Carries a switch's hand lever on a cabinet panel and stops it at both ends. Datum: the lever's axle; x forward, y up.

- Panel face at x = -38, with M8 bolts (13 mm hexagon heads) at y = ±73, nuts behind. A 25 x 120 mm cut-out lies between them.
- Free strip 40 mm wide; nothing beyond x = 62.
- Lever: 10 mm thick, stem 20 mm wide, hub radius 48 mm. It swings 160 degrees, from upright forward and down.
- Axle: 8 mm, loaded with 2.7 kN.
- A rod comes through the cut-out to a pin at (-23, 1.2), lever up. The pin's 11 mm head enters from the right.
- A leaf spring is screwed down at (-29, -61), facing the panel, with a 2.9 mm screw.
- Hand: 314 N, 184 mm from the axle.
- 3,000 a year, down to -60 °C.

It is one hollow moulding, open towards the panel, in flame-retardant PA6-GF30. It draws front to back with 0.6 degrees of draft.

The width is 33 mm, within the strip. The front is an arc of 49 mm radius round the axle, just covering the lever's hub. The lever works in a slot 11.7 mm wide at the front, and the slot's ends are the stops, so no stop pieces are added.

Walls are 4 mm. The two axle seats share 2.7 kN over 2 x 8 x 4 mm, or 42 MPa, acceptable for a rare hard pull. They are reamed in line after moulding.

Hexagon pockets, 13.6 mm across flats and 15 mm deep, keep the M8 heads from turning while the nuts are tightened behind. A 12 mm hole in the right wall lets the rod's pin in. A 6.2 mm boss with a 2.5 mm pilot hole takes the leaf spring's screw.

The part in CadQuery (millimetres):

```python
"""Handle housing."""

from math import acos, atan2, cos, degrees, hypot, radians, sin
import cadquery as cq


def polar(radius, angle):
    return radius * cos(radians(angle)), radius * sin(radians(angle))


SIDES = (-1, 1)
DRAFT = 0.6
HOUSING_W, HOUSING_R, HOUSING_BACK, HOUSING_KNEE, HOUSING_WALL = 33, 49, 38, 62, 4
PANEL_BOLTS, PANEL_HOLE, HEX_POCKET, HEX_DEPTH = 146, 9, 13.6, 15  # two M8 bolts to the panel, which has a 25 x 120 cut-out between them
SWING, SLOT_W, ACCESS_D = 160, 11.7, 12
AXLE_SEAT = 7.97
ARM_R, ARM_ANGLE = 23, 177  # just past dead centre when closed
STEM_W = 20
BOSS_X, BOSS_Y, BOSS_D, BOSS_HOLE, BOSS_DEPTH = -STEM_W / 2 - HEX_DEPTH - HOUSING_WALL, -61, 6.2, 2.5, 17  # the leaf's seat
ARM_TIP = polar(ARM_R, ARM_ANGLE)


def facing_back(x):
    """A workplane across the housing at x, looking towards the panel, with its own x along Y."""
    return cq.Workplane(cq.Plane(origin=(x, 0, 0), xDir=(0, 1, 0), normal=(-1, 0, 0)))


def cone(r1, r2, height, start):
    """A cone that runs along +X from its start."""
    return cq.Workplane(obj=cq.Solid.makeCone(r1, r2, height, cq.Vector(*start), cq.Vector(1, 0, 0)))


def housing_form(inset):
    """The housing's outside, or with an inset its inside."""
    knee, radius, base = (-STEM_W / 2, HOUSING_KNEE), HOUSING_R - inset, -STEM_W / 2 - inset
    slope = atan2(knee[1], knee[0]) - acos(HOUSING_R / hypot(*knee))
    x, y = polar(radius, degrees(slope))
    knee_y = (radius - base * cos(slope)) / sin(slope)
    profile = (
        cq.Workplane("XY", origin=(0, 0, -HOUSING_W))
        .moveTo(x, -y)
        .threePointArc((radius, 0), (x, y))
        .lineTo(base, knee_y)
        .lineTo(base, PANEL_BOLTS)
        .lineTo(-HOUSING_BACK, PANEL_BOLTS)
        .lineTo(-HOUSING_BACK, -PANEL_BOLTS)
        .lineTo(base, -PANEL_BOLTS)
        .lineTo(base, -knee_y)
        .close()
        .extrude(2 * HOUSING_W)
        .edges("|Z")
        .filter(lambda e: abs(e.Center().x - base) < 0.1 and abs(e.Center().y) < PANEL_BOLTS / 2)
        .fillet(5 + inset)
    )
    width = HOUSING_W - 2 * inset
    outline = (
        cq.Workplane("YZ", origin=(-HOUSING_BACK, 0, 0))
        .slot2D(PANEL_BOLTS + width, width)
        .extrude(HOUSING_BACK + HOUSING_R + 1, taper=DRAFT)
    )
    return (
        profile.intersect(outline)
        .edges("not |Z")
        .filter(lambda e: e.Center().x > base - 0.1)
        .fillet(0.8 if inset else 2)
    )


def housing_hollow():
    # The room inside the housing, round the bosses of its two bolts and of the leaf spring
    hollow = housing_form(HOUSING_WALL)
    for start, d in ((-HOUSING_BACK, PANEL_HOLE + 6), (BOSS_X, HEX_POCKET + 6)):
        hollow = hollow.cut(
            facing_back(0).rarray(PANEL_BOLTS, 1, 2, 1).circle(d / 2).extrude(-start, taper=DRAFT)
        )
    seat = (BOSS_X, BOSS_Y, 0)
    return (
        hollow
        .cut(cone(BOSS_D / 2, BOSS_D / 2 + 0.28, -BOSS_X, seat))
        .union(cone(BOSS_HOLE / 2, BOSS_HOLE / 2 - 0.17, BOSS_DEPTH, seat))
    )


def housing_moulding():
    base = -STEM_W / 2
    housing = housing_form(0).cut(housing_hollow())

    # the slot, whose ends stop the lever
    nx, ny = polar(1, -SWING)
    front = HOUSING_R + 2
    swept = (
        cq.Workplane("XY", origin=(0, 0, -HOUSING_W))
        .polyline([
            (base, (STEM_W / 2 - base * nx) / ny),
            (front, (STEM_W / 2 - front * nx) / ny),
            (front, PANEL_BOLTS),
            (base, PANEL_BOLTS),
        ])
        .close()
        .extrude(2 * HOUSING_W)
    )
    slot = (
        facing_back(HOUSING_R + 1)
        .rect(PANEL_BOLTS, SLOT_W)
        .extrude(HOUSING_R + 2 - base, taper=DRAFT)
        .intersect(swept)
    )
    housing = housing.cut(slot)

    pockets = (
        facing_back(base)
        .rarray(PANEL_BOLTS, 1, 2, 1)
        .polygon(6, HEX_POCKET / cos(radians(30)))
        .extrude(HEX_DEPTH, taper=DRAFT)
    )
    housing = housing.cut(pockets)
    for s in SIDES:
        housing = housing.cut(
            cone(PANEL_HOLE / 2, PANEL_HOLE / 2 + 0.2, HEX_DEPTH, (-HOUSING_BACK, s * PANEL_BOLTS / 2, 0))
        )
    return housing


axle = cq.Workplane("XY", origin=(0, 0, -HOUSING_W)).circle(AXLE_SEAT / 2).extrude(2 * HOUSING_W)
# way in for the fork pin
access = cq.Workplane("XY", origin=(*ARM_TIP, -HOUSING_W)).circle(ACCESS_D / 2).extrude(HOUSING_W)

result = housing_moulding().cut(axle).cut(access)
```
